The upper body of a demonstration robot is turned by a servo through one pair of spur gears, and this is the driven one, fixed to the body's upright spindle. The servo's pinion is hard anodised aluminium with 36 teeth of module 1.5 and 20°, 10 mm wide, at 67.5 mm centres, and the spindle takes up to 8.4 N m. The spindle offers a 35.92 mm seat under a 70 mm flange with four M4 threads on a 54 mm circle; a fixed housing lies 14 mm below that flange and must not be touched. The air is warm and damp, visitors stand close enough to hear it, and five are needed a year.

Centres of 67.5 mm and a 36 tooth pinion leave 54 teeth, 81 mm on the pitch circle. The tooth force is 8.4 / 0.0405 = 207 N. At 10 mm wide, with a form factor of about 0.41, the root sees 207 / (10 × 1.5 × 0.41) = 34 MPa. Acetal carries that at peak, runs quietly on the anodised pinion and takes up next to no water, so the mesh stays as set in damp air. Nylon would swell into it.

The blank is turned and drilled, then hobbed. The 36 mm bore centres it on the seat, with 0.3 mm chamfers as a lead-in. Four 4.5 mm holes on the 54 mm circle take screws from below, 8.4 / 0.027 / 4 = 78 N each, which the clamped faces pass on by friction.

The width also answers to the housing: 10 mm of the 14 leaves 4, and a 2.2 mm button head turns there with 1.8 to spare.

The part in CadQuery (millimetres):

```python
"""Waist gear."""

import math
import cadquery as cq

CLEAR = {3: 3.4, 4: 4.5, 5: 5.5, 6: 6.6}
MODULE, BACKLASH = 1.5, 0.2  # anodising takes up 0.05; the mesh is set by sliding the servo on its screws
WAIST_TEETH = 54
WAIST_GEAR_W = 10
SPINDLE_CIRCLE = 54
WAIST_GEAR_BORE = 36


def polar(radius, angle):
    return radius * math.cos(math.radians(angle)), radius * math.sin(math.radians(angle))


def gear_outline(teeth):
    """Involute teeth of 20 degrees, the first on +x."""
    pitch = MODULE * teeth / 2
    base, root, tip = pitch * math.cos(math.radians(20)), pitch - 1.25 * MODULE, pitch + MODULE
    involute = lambda r: math.tan(math.acos(base / r)) - math.acos(base / r)
    half = lambda r: math.degrees((math.pi * MODULE - BACKLASH) / (4 * pitch) + involute(pitch) - involute(r))
    radii = [root + (tip - root) * k / 4 for k in range(5)]
    outline = cq.Workplane("XY").moveTo(*polar(root, -half(root)))
    for middle in (360 * k / teeth for k in range(teeth)):
        outline = (
            outline
            .spline([polar(r, middle - half(r)) for r in radii[1:]], includeCurrent=True)
            .threePointArc(polar(tip, middle), polar(tip, middle + half(tip)))
            .spline([polar(r, middle + half(r)) for r in radii[-2::-1]], includeCurrent=True)
            .threePointArc(polar(root, middle + 180 / teeth), polar(root, middle + 360 / teeth - half(root)))
        )
    return outline.close()


teeth = WAIST_TEETH
width = WAIST_GEAR_W
bore = WAIST_GEAR_BORE
hole_d = CLEAR[4]

gear = (
    gear_outline(teeth)
    .extrude(width)
    .faces(">Z").workplane(origin=(0, 0, 0))
    .hole(bore)
    .edges("%CIRCLE").edges(cq.selectors.RadiusNthSelector(0))
    .chamfer(0.3)
    .faces(">Z").workplane(origin=(0, 0, 0))
    .polarArray(SPINDLE_CIRCLE / 2, 45, 360, 4)
    .hole(hole_d)
)

result = gear
```
